This vessel closes either end of a truck radiator's core, turned end for end at the bottom. Datum: the centre of its sealing plane. It stands on a rubber ring in a header trough 37.0 to each side, with corner centres at (±329, ±17.5) mm. The header's tabs bear 4.5 above the datum and reach in to 33.4. Along each side stand 46 of them, 9.5 wide and 2.5 thick, at 14.25 pitch and centred on x 0; whatever reaches further out than their tips must pass between or above them. Inside the trough the header fills ±29.6 by ±341, and tube ends rise to 4.7. A 50 bore hose arrives at x 185, height 38.5; a fitting with M12 × 1.5 thread and an O-ring in a 14 bore enters the same face at x -185. Steel flanges 96 apart hold it by M6 screws at x ±345.5, height 26.7, and x ±311, height 41.7, front and rear, tightened to 8 N·m into lock nuts. The webs that join the flanges stand at x ±355. On the upper vessel the flanges are not clamped: they slide on headed steel bushes, 9 across, as the core grows and shrinks. It sees 2 bar, 110 °C glycol and 800 N of shock. Yearly need: 40,000.

Neck, port and nut seats on one vessel, 40,000 times a year, call for injection moulding. I choose PA6-GF30 with 3.5 walls; its life in hot glycol is to be tested.

The foot is 4.5 thick for the tabs, and the body above it is 33 to each side, just inside their tips. Eighteen hoop ribs at 28.5 pitch stiffen the long walls against 2 bar. The neck has 32 of straight seat and a bead 1 high. Domes behind neck and port let both open into the shallow vessel. The port's thread is cut after moulding.

At each end, boxes 17.5 wide take the nuts from above, and crush ribs wedge them. A wall of 4 lies in front of each nut, with a hole for a steel sleeve, so the screw's clamp bypasses the plastic. Webs and gussets tie the boxes to the body, as they must resist the tightening torque.

The part in FreeCAD (millimetres):

```python
"""Tank. One moulding for top and bottom. The port is tapped afterwards"""

import FreeCAD as App
import Part
from FreeCAD import Vector
from math import radians, sin, tan

CORE_HEIGHT = 866  # between the headers' rims
CORNER_X, CORNER_Y = 329, 17.5  # centres of the corners
HEADER_T = 2.5
RIM = 39.5
GASKET_H = 4
SQUEEZE = 0.3
FOOT_PLAY, END_PLAY = 0.3, 0.6  # the foot's play to each wall of the trough, and what the long moulding gets more at its ends
FOOT, FOOT_IN, FOOT_T = RIM - HEADER_T - FOOT_PLAY, 29.9, 4.5  # the tank's flange
FOOT_LEAD = 30  # the slant of the foot's inner edge; it leads the tank over the header's shoulder, and lands there if the crimping press overshoots by 0.5
TAB_R = 1
FOOT_Z = HEADER_T + GASKET_H * (1 - SQUEEZE)
TANK, TANK_H, TANK_R, WALL, DRAFT = 33, 40.5, 8, 3.5, 2
KNEE_X, KNEE_R, KNEE_ANGLE = 301, 14, 26  # the roof falls behind the frames
RIBS, RIB_PITCH, RIB_SIDE, RIB_TOP, RIB_ROOT, RIB_TIP = 20, 28.5, 2.5, 4.5, 2.4, 1.6
PAD_X, PAD_L, PAD_W, PAD_H, PAD_R = -72, 66, 48, 5.5, 2
PORT_X, PORT_Z = 6.5 * RIB_PITCH, 38.5  # neck to one side, port to the other; the neck leaves 5 over the closed tabs for the crimping blade, which comes from the side
FACET_Y, FACET_Z, FACET_W = 32.8, 8, (51, 30)  # flats under neck and port
WET_Y, DOME_Y = 28.1, 3  # inside of the front wall at the neck; where the domes behind neck and port begin
HOSE, BEAD, NECK_ROOT, NECK_BORE = 50, 1, 52.8, 45
NECK_STOP, NECK_END, BEAD_L = 62, 102, 8
PORT_DOME, PORT_BOSS, PORT_BACK, PORT_FACE = 24, 19, 17, 50  # behind the fitting's cap
THREAD = 12
THREAD_PITCH = 1.5
SEAT_D = 14
SEAT_L = 7
LUG_W, LUG_UP, LUG_DOWN, LUG_R, LUG_BACK = 17.5, 8.5, 10, 2, 25  # boxes for the captive nuts; behind a slide bush they take the screw's whole tightening torque
CHEEK, LUG_WEB, LUG_TIE = 4, 3.5, 3.5  # the wall in front of a nut, and the walls that carry its box
NUT_AF, NUT_HEX, NUT_H, NUT_PLAY, TIP_W, TIP_ROOM = 10, 5.2, 7, 0.5, 7.2, 7.5  # ISO 7040 M6, with a nylon insert
NUT_SLOT, NUT_GRIP, GRIP_R = 10.2, 9.3, 1.2  # across its pocket, and across the foot of the tapered crush ribs that wedge it there
FRAME_X = 357
FRAME_T = 2
FRAME_DEPTH = 100  # over the steel flanges, front to rear
SCREWS = [(11.5, 465), (46, 480)]
LUG_PLAY = 0.5  # a side, between the tank's lugs and the flanges
SLEEVE_D = 9
SLEEVE_FIT = 0.08
LUG_FACE = FRAME_DEPTH / 2 - FRAME_T - LUG_PLAY
HEADER_Z = CORE_HEIGHT / 2
TANK_Z = HEADER_Z + FOOT_Z
LUGS = [(side * (FRAME_X - x), z - TANK_Z) for side in (1, -1) for x, z in SCREWS]


def rounded(points, radii, inset=0):
    """The closed wire around these convex corners, each with its radius, drawn in by inset."""
    corners = []
    for before, p, after, r in zip([points[-1], *points[:-1]], points, [*points[1:], points[0]], radii):
        u, v = (before - p).normalize(), (after - p).normalize()
        inward = (u + v).normalize()
        half = u.getAngle(v) / 2
        if r:
            centre = p + inward * (r / sin(half))
            start, stop = [centre + (p + w * (r / tan(half)) - centre) * ((r - inset) / r) for w in (u, v)]
            corners.append([start, centre - inward * (r - inset), stop])
        else:
            corners.append([p + inward * (inset / sin(half))])
    edges = []
    for corner, following in zip(corners, [*corners[1:], corners[0]]):
        if len(corner) == 3:
            edges.append(Part.Arc(*corner).toShape())
        edges.append(Part.LineSegment(corner[-1], following[0]).toShape())
    return Part.Wire(edges)


def drafted(points, radii, rise, draft):
    """A solid from that rounded outline along rise, narrowing by the draft angle."""
    far = rounded([p + rise for p in points], radii, rise.Length * tan(radians(draft)))
    return Part.makeLoft([rounded(points, radii), far], True, True)


def prism(points, direction):
    """A straight solid on a polygon."""
    return Part.Face(Part.makePolygon([*points, points[0]])).extrude(direction)


def rectangle(length, width, centre):
    """The corners of a level rectangle."""
    return [centre + Vector(x * length / 2, y * width / 2, 0) for x, y in ((-1, -1), (1, -1), (1, 1), (-1, 1))]


def front_and_rear(shape):
    """The shape and its mirror image behind the tank's middle."""
    return shape.fuse(shape.mirror(Vector(0, 0, 0), Vector(0, 1, 0)))


def edges_at(shape, z):
    """The level edges at that height."""
    return [e for e in shape.Edges if abs(e.CenterOfMass.z - z) < 0.01]


def plan(half, longer=0):
    """The corners and radii of the rounded outline of that half width, longer by so much at each end."""
    return rectangle(2 * (CORNER_X + longer + half - CORNER_Y), 2 * half, Vector(0, 0, 0)), [half - CORNER_Y] * 4


def turned(profile, x):
    """A solid about the axis of the neck or port at x, from (radius, distance in front of the tank's middle) corners."""
    points = [Vector(x + r, -y, PORT_Z) for r, y in profile]
    face = Part.Face(Part.makePolygon([*points, points[0]]))
    return face.revolve(Vector(x, 0, PORT_Z), Vector(0, 1, 0), 360)


def tank_body(inset):
    """The tank's outside (inset 0) or the room in it (inset WALL): roof, pad, and a dome behind neck and port."""
    top, end = TANK_H - inset, CORNER_X + RIM
    knee = KNEE_X - inset * tan(radians(KNEE_ANGLE / 2))
    low = top - (end - knee) * tan(radians(KNEE_ANGLE))
    pad = drafted(
        rectangle(PAD_L - 2 * inset, PAD_W - 2 * inset, Vector(PAD_X, 0, TANK_H - TANK_R / 2)),
        [TANK_R - inset] * 4,
        Vector(0, 0, TANK_R / 2 + PAD_H - inset),
        DRAFT,
    )
    pad = pad.makeFillet(PAD_R, edges_at(pad, TANK_H + PAD_H - inset))
    side = rounded(
        [Vector(x, -RIM, z) for x, z in ((-end, -WALL), (end, -WALL), (end, low), (knee, top), (-knee, top), (-end, low))],
        [0, 0, 0, KNEE_R - inset, KNEE_R - inset, 0],
    )
    body = drafted(*plan(TANK - inset, -END_PLAY), Vector(0, 0, TANK_H + WALL), DRAFT)
    body = body.common(Part.Face(side).extrude(Vector(0, 2 * RIM, 0))).removeSplitter()
    # the long edges of the roof; the fillet runs on around the ends
    body = body.makeFillet(TANK_R - inset, [e for e in edges_at(body, top) if e.Length > 2 * TANK])
    body = body.fuse(pad)
    for x, d, dry, wet in ((PORT_X, NECK_ROOT, FACET_Y, WET_Y), (-PORT_X, PORT_DOME, PORT_BACK + WALL, PORT_BACK)):
        r = d / 2 - inset
        nose = [(r, 0.4 - wet), (0, -wet)] if inset else [(r, -dry), (0, -dry)]
        tip, middle, rim = [
            Vector(x + a, b - DOME_Y, PORT_Z) for a, b in ((0, r), (r * 0.5**0.5, r * 0.5**0.5), (r, 0))
        ]
        straight = Part.makePolygon([rim, *[Vector(x + a, b, PORT_Z) for a, b in nose], tip])
        outline = Part.Wire([Part.Arc(tip, middle, rim).toShape(), *straight.Edges])
        dome = Part.Face(outline).revolve(Vector(x, 0, PORT_Z), Vector(0, 1, 0), 360)
        body = body.fuse(dome)
    return body


def tank_room():
    """The room in the tank, which widens in the foot to take the header's shoulder."""
    return drafted(*plan(FOOT_IN, END_PLAY), Vector(0, 0, FOOT_T), FOOT_LEAD).fuse(tank_body(WALL))


def tank_rib():
    """One hoop rib, thinner at its tip."""
    lean = tan(radians(DRAFT))
    sections = []
    for x, side, top in ((-RIB_ROOT, -0.2, -0.2), (-RIB_TIP, RIB_SIDE, RIB_TOP), (RIB_TIP, RIB_SIDE, RIB_TOP), (RIB_ROOT, -0.2, -0.2)):
        half, high = TANK + side, TANK_H + top
        corners = [(-half, 1), (half, 1), (half - high * lean, high), (high * lean - half, high)]
        sections.append(rounded([Vector(x / 2, y, z) for y, z in corners], [0, 0, TANK_R, TANK_R]))
    return Part.makeLoft(sections, True, True)


def nut_pocket():
    """Slots for the front and rear nut and the screws' tips, open upward, about the screws' axis; two crush ribs grip each nut."""
    vee = tan(radians(30))
    near = CHEEK - LUG_FACE
    slots = []
    for width, depth in ((NUT_SLOT, NUT_H + NUT_PLAY), (TIP_W, NUT_H + TIP_ROOM)):
        side = [(width / 2, (width / 2 - NUT_SLOT) * vee), (width / 2 + 0.2, LUG_UP + 1)]
        corners = [(0, -NUT_SLOT * vee), *side, *[(-x, z) for x, z in side[::-1]]]
        slots.append(prism([Vector(x, near, z) for x, z in corners], Vector(0, depth, 0)))
    pocket = slots[0].fuse(slots[1]).removeSplitter()
    # the upright edges at the far end
    far = near + NUT_H + TIP_ROOM
    upright = [e for e in pocket.Edges if abs(e.CenterOfMass.y - far) < 0.01 and e.Length > LUG_UP + 1]
    pocket = pocket.makeFillet(LUG_R, upright)
    for x in (-NUT_GRIP / 2 - GRIP_R, NUT_GRIP / 2 + GRIP_R):
        centre = Vector(x, near + NUT_HEX / 2, -NUT_AF / 2)
        corners = [centre + Vector(a * GRIP_R, b * GRIP_R, 0) for a, b in ((1, 0), (0, 1), (-1, 0), (0, -1))]
        pocket = pocket.cut(drafted(corners, [0] * 4, Vector(0, 0, NUT_AF / 2 + LUG_UP), 1.5))
    return front_and_rear(pocket)


def between_lugs():
    """The room between the front and rear lugs, which widens upward for draft."""
    top = 3 * TANK_H
    wide = LUG_BACK + top * tan(radians(DRAFT / 2))
    corners = [(-LUG_BACK, 0), (LUG_BACK, 0), (wide, top), (-wide, top)]
    return prism([Vector(-2 * FRAME_X, y, z) for y, z in corners], Vector(4 * FRAME_X, 0, 0))


def tank_lug(height):
    """A nut box at front and rear, that height above the foot, on a web that straddles the tank."""
    half, low = LUG_W / 2, FACET_Z - height
    edge = [(LUG_BACK + 2, low), (LUG_FACE - 1, -LUG_DOWN / 2), (LUG_FACE - 1, LUG_UP - LUG_R)]
    foot = LUG_WEB / 2
    head = foot - (LUG_UP - low) / tan(radians(89.4))
    web = drafted(
        [Vector(1 - half + x, 0, z) for x, z in ((-foot, low), (foot, low), (head, LUG_UP), (-head, LUG_UP))],
        [0] * 4,
        Vector(0, -LUG_FACE, 0),
        0.6,
    )
    web = front_and_rear(web).common(
        prism([Vector(0, y, z) for y, z in [*edge, *[(-y, z) for y, z in edge[::-1]]]], Vector(-LUG_W, 0, 0))
    )
    outline = [
        (0, -LUG_DOWN),
        (half, -LUG_DOWN / 2),
        (half - 0.2, LUG_UP),
        (0.2 - half, LUG_UP),
        (-half, -LUG_DOWN / 2),
    ]
    sleeve = Part.makeCylinder((SLEEVE_D - SLEEVE_FIT) / 2, CHEEK, Vector(0, -LUG_FACE, 0), Vector(0, 1, 0))
    box = drafted(
        [Vector(x, -LUG_BACK, z) for x, z in outline],
        [LUG_R] * 5,
        Vector(0, LUG_BACK - LUG_FACE, 0),
        1,
    )
    return (
        front_and_rear(box.cut(sleeve))
        .cut(between_lugs().translated(Vector(0, 0, -height)))
        .fuse(web)
        .cut(nut_pocket())
    )


def tank_end():
    """Both lugs of one end; a wall along each shoulder of the tank ties their backs together, and runs down under the outer one as a gusset."""
    (x0, z0), (x1, z1) = LUGS[:2]
    corners = [
        (x0, z0),
        (x1, z1),
        (x1 - LUG_W / 2, z1 - LUG_DOWN),
        (x0 - LUG_W / 2, FACET_Z),
        (x0 + LUG_W / 2 - LUG_R, z0 - LUG_DOWN / 2),
    ]
    tie = prism([Vector(x, -LUG_BACK, z) for x, z in corners], Vector(0, -LUG_TIE, 0))
    end = front_and_rear(tie).cut(between_lugs())
    for x, z in LUGS[:2]:
        end = end.fuse(tank_lug(z).translated(Vector(x, 0, z)))
    return end


def spigot(d, bead, end):
    """The corners of a hose bead: a steep back for the clamp, a long lead-in for the hose."""
    length = BEAD_L * bead
    return [(d / 2, end - length), (d / 2 + bead, end - 0.8 * length), (d / 2 + bead, end - 0.5 * length), (d / 2 - bead / 4, end)]


def port_boss():
    """The port's threaded tube, which runs on inside the tank, under the roof."""
    back = PORT_BACK + 0.2
    return turned([(0, back), (PORT_BOSS / 2 + 0.3, back), (PORT_BOSS / 2, PORT_FACE), (0, PORT_FACE)], -PORT_X)


def bores(tapped):
    """The passages through the neck and through the port, with the O-ring's seat. Untapped, the port is cored under the tap drill's size."""
    neck_bore = [(0, WET_Y - 1), (NECK_BORE / 2 - 0.6, WET_Y - 1), (NECK_BORE / 2 + 0.1, NECK_END), (0, NECK_END)]
    seat, back, drill = PORT_FACE - SEAT_L, PORT_BACK - 1, (THREAD - THREAD_PITCH) / 2
    hole = [(THREAD / 2, back), (THREAD / 2, seat)] if tapped else [(drill - 0.35, back), (drill - 0.05, seat)]
    port_bore = [(0, back), *hole, (SEAT_D / 2, seat), (SEAT_D / 2, PORT_FACE - 1.4), (SEAT_D / 2 + 0.8, PORT_FACE), (0, PORT_FACE)]
    return turned(neck_bore, PORT_X).fuse(turned(port_bore, -PORT_X))


tapped = True

rib_x = [x for k in range(RIBS) if abs(abs(x := (k - (RIBS - 1) / 2) * RIB_PITCH) - PORT_X) > 1]
rib = tank_rib()
ribs = [rib.translated(Vector(x, 0, 0)) for x in rib_x]
end = tank_end()
neck = turned(
    [(0, TANK - 1), (NECK_ROOT / 2 - 0.1, TANK - 1), (HOSE / 2 + BEAD, NECK_STOP), (HOSE / 2, NECK_STOP), *spigot(HOSE, BEAD, NECK_END), (0, NECK_END)],
    PORT_X,
)

tank = Part.Face(rounded(*plan(FOOT, -END_PLAY))).extrude(Vector(0, 0, FOOT_T))
tank = tank.makeFillet(TAB_R - FOOT_PLAY, edges_at(tank, FOOT_T))
tank = tank.fuse(tank_body(0)).multiFuse(ribs)
tank = tank.fuse(end).fuse(end.rotated(Vector(0, 0, 0), Vector(0, 0, 1), 180))
for x, width in zip((PORT_X, -PORT_X), FACET_W):
    facet = Part.makeBox(width, WALL, PORT_Z - FACET_Z - 2, Vector(x - width / 2, -FACET_Y, FACET_Z))
    tank = tank.fuse(facet)
tank = tank.fuse(neck).cut(tank_room()).fuse(port_boss()).cut(bores(tapped))

result = tank.removeSplitter()
Part.show(result)
```
